Two motor leads run through the hollow middle of a robot's forearm joint, where a gear shaft spins around them. Something must keep them from rubbing on it.

Positions are measured along the joint's axis from the gear unit's output face, positive into the gear unit.
- The bore is 36 mm from 0 to 22 and again from 56 to 122, and wider between.
- The stretch from 22 to 122 belongs to the shaft, which turns at up to 3,120 rpm. It ends at 122.
- Beyond it the leads enter an open bay through a 44 mm hole.
- In front of the output face, the forearm's flange has a recess 58 mm across and 3 deep, then a 50 mm hole. It is bolted on last and turns with the output.
- The leads are 8 mm thick. A plug of 19 mm diameter must pass beside the other lead.
- The leads twist by up to 150 degrees each way.
- Dry inside; 100 a year.

Plug and lead side by side need 19 + 8 = 27 mm, and the shaft's bore is 36. A tube of 29 inside and 32 outside fits between them: 2 mm to spare for the plug, a 1.5 mm wall, and a 2 mm gap to the spinning shaft.

It is held at one end only. A flange of 57.4 x 2.8 mm lies in the forearm's recess and is trapped when that is bolted on, so it needs no screws and turns with the forearm. The tube runs 128 mm into the joint and ends 6 mm past the shaft, so the leads never meet the shaft's rim. Both mouths of the bore are chamfered, 1.5 mm at the flange and 0.8 at the far end, because the leads twist there.

PA12, laser-sintered, makes tube and flange in one piece without a mould. Two things need checking on each part: the tube must be straight within 0.4 mm, and the flange 2.6 to 2.9 mm thick. A thicker flange is rubbed down on abrasive paper, on the face away from the tube. A thinner one is scrapped, because it lets the tube tilt too far.

The flange is thinner than its recess because sintering scatters by some 0.2 mm either way. One drawn 3 mm thick could come out at 3.2 and hold the forearm's bolted joint open. At 2.8 it comes out between 2.6 and 3 mm, and the limit of 2.9 leaves room for a recess that is 0.1 mm shallow.

The gap is 2 mm because a thin flange lies loose. At 2.6 mm, in a recess 0.1 mm too deep, it lets the tube tilt by 0.5 x 122 / 57.4 = 1.1 mm at the shaft's end, and a flange 0.2 mm small across can shift sideways by 0.4 mm. Together that is 1.5 mm, so a tube of 34 outside, with a gap of 1 mm, could touch the shaft. The tube of 32 keeps a gap of 1.9 mm even when it is 0.2 mm over size, and 0.4 mm remains for a bent tube.

CAD program (build123d, mm):

```python
"""Roll sleeve."""

from build123d import *

def outline(*corners):
    """A polygon of (x, y), or (x, y, radius) where the corner is round."""
    with BuildSketch() as sketch:
        area = sum(a[0] * b[1] - b[0] * a[1] for a, b in zip(corners, corners[1:] + corners[:1]))
        Polygon(*[c[:2] for c in (corners if area > 0 else corners[::-1])], align=None)
        for x, y, radius in (c for c in corners if len(c) == 3):
            fillet(sketch.vertices().sort_by_distance((x, y, 0))[0], radius)
    return sketch.sketch


def spin(profile, plane=Plane.XY, mode=Mode.ADD):
    """Revolves (radius, z) corners about the plane's normal."""
    revolve(Plane(plane.origin, plane.x_dir, -plane.y_dir) * outline(*profile), Axis(plane.origin, plane.z_dir), mode=mode)


def steps(*lengths):
    """The corners of (diameter, from, to) lengths, one after the other. A fourth and fifth size chamfer the length's start and end; inside they are negative."""
    corners = []
    for d, z0, z1, *leads in lengths:
        first, last = (*leads, 0, 0)[:2]
        corners += [(d / 2 - first, z0), (d / 2, z0 + abs(first)), (d / 2, z1 - abs(last)), (d / 2 - last, z1)]
    return [c for c, before in zip(corners, [None] + corners) if c != before]


with BuildPart() as sleeve:
    # the flange is 0.2 thinner than its recess, for the scatter of sintering
    spin(steps((57.4, -2.8, 0), (32, 0, 128)) + steps((29, -2.8, 128, -1.5, -0.8))[::-1])

result = sleeve.part
```
